- Job: the floor on which a flat coil of four welding leads slides as a robot's swivel turns through 340°.
- Lies between a rubber gasket above (268 mm outside, 242 mm opening) and a flat steel cover below, 268 mm across. All three sit in a 270 mm recess.
- Eight M4 screws pass through the stack on a 256 mm circle, the first at 22.5°. Their length leaves up to 3 mm for this piece.
- The leads may touch it anywhere inside the gasket's opening. They have PTFE insulation, lie in a common sleeve and carry 155 A together, at up to 36 V.
- Load: only the leads' weight and spring. Dry, indoors, slightly warm.
- 4,000 a year.

Bare steel under the leads would rub their sleeve at every swing, so this sheet is acetal: it is slippery, wears slowly and insulates as well.

It is a full disc of 268 mm, with no window, because the coil grows and shrinks over the whole opening. That leaves 1 mm all round in the recess. The steel cover supports it everywhere, so it needs no stiffness of its own, and 1.5 mm is enough for wear and stays well inside the 3 mm that the screws allow.

The eight holes are 4.5 mm, with 3.75 mm of material left to the rim. The outline is flat and simple, so it is laser-cut from sheet and needs no tool.

The model, in FreeCAD:

```python
"""Glide sheet."""

import math

import FreeCAD as App
import Part
from FreeCAD import Vector

CLEAR = {4: 4.5}


def polar(r, angle, centre=(0, 0)):
    return centre[0] + r * math.cos(math.radians(angle)), centre[1] + r * math.sin(math.radians(angle))


def circle_of(count, pcd, start=0, centre=(0, 0)):
    return [polar(pcd / 2, start + 360 * k / count, centre) for k in range(count)]


BOTTOM_D = 268
BOTTOM_SCREWS = circle_of(8, 256, 22.5)
GLIDE_T = 1.5


def disc(d, t, *holes):
    """A round flat piece on z = 0, with sets of holes (diameter, places)."""
    part = Part.makeCylinder(d / 2, t)
    for size, places in holes:
        for x, y in places:
            part = part.cut(Part.makeCylinder(size / 2, t + 2, Vector(x, y, -1)))
    return part


result = disc(BOTTOM_D, GLIDE_T, (CLEAR[4], BOTTOM_SCREWS))
Part.show(result)
```
